In a small suction actuator under water, two identical parts clamp the middle of a rubber diaphragm, one from above and one from below. The rubber is 1.5 mm thick there, with a 7.4 mm hole, and its rolling fold rises round the upper part on a 49.3 mm inside diameter. A 3.5 mm screw passes through everything into a rod 8.5 mm across, which bears on the lower part. The rod slides in a guide 12.7 mm across, whose top is 1.5 mm under the lower part's disc at the bottom of the stroke. On the upper one stands a return spring of 1.2 mm wire, 20 mm outside, which pushes with up to 10 N and has to stay centred. The diaphragm pulls with 30 N over a 5 mm stroke. The rubber must be squeezed by about a fifth, however tight the screw is. With two in each actuator, 40,000 are needed a year.

Because the same part goes above and below, one mould serves both. It is a disc of 49 mm, just inside the fold, and 2 mm thick. The suction presses the fold's 0.9 mm rubber against its rim at every stroke, and sharp edges there could cut it. So both edges of the rim have a round of 0.5 mm. The parting line runs round the 1 mm of straight rim between them, and must be free of flash. Acetal suits it: it stays stiff and keeps its size in water.

A collar of 7 mm stands 0.6 mm out of the clamping face. The two collars meet inside the rubber's hole and leave 1.2 mm for 1.5 mm of rubber, a squeeze of 20 %. Beyond that the screw only presses plastic on plastic. The squeeze is that great only near the collar, which is where the screw's hole must be sealed. Toward the rim the discs bow apart instead: some 25 N spread over a disc bend its rim by 0.15 mm, its share of the squeeze, while a fifth off the whole face of rubber would take many hundred newtons.

On the other face a ring, 17 mm outside and 2.5 mm high, stands inside the spring, whose inner diameter is 17.6 mm. On the lower part this ring has no work; its 13.8 mm opening clears the rod's end, which bears on the flat disc within it, and the rod's guide, over which the ring reaches by 1 mm at the bottom of the stroke. The screw's hole is 3.9 mm. The part is gated by a pin point on the face with the ring, outside the spring. At the rim the gate's stub would stand in the 0.15 mm between disc and fold, and chafe the rubber.

The part in CadQuery (millimetres):

```python
"""Diaphragm plate. One lies on each side of the diaphragm; the upper one seats the spring. Their collars meet, and stop the squeeze."""

import cadquery as cq

MID = 3.5
CLEAR = 0.4
DIAPHRAGM_GAP = 1.2
PISTON_R = 24.5
PISTON_T = 2
PISTON_COLLAR = 7
PISTON_ROUND = 0.5
SPRING_D = 20
SPRING_WIRE = 1.2


def spring_seat(z, way):
    r = SPRING_D / 2 - SPRING_WIRE - 0.3
    return (
        cq.Workplane("XZ")
        .polyline([(r - 1.6, z), (r, z), (r - 0.3, z + way * 2.5), (r - 1.5, z + way * 2.5)])
        .close()
        .revolve(360, (0, 0), (0, 1))
    )


plate = (
    cq.Workplane("XY")
    .circle(PISTON_R)
    .extrude(PISTON_T)
    .edges("%CIRCLE")
    .fillet(PISTON_ROUND)  # the suction presses the diaphragm's fold against this rim
    .union(spring_seat(PISTON_T, 1))
    .faces("<Z")
    .workplane()
    .circle(PISTON_COLLAR / 2)
    .extrude(DIAPHRAGM_GAP / 2)
    .faces("<Z")
    .workplane()
    .hole(MID + CLEAR)
)

result = plate
```
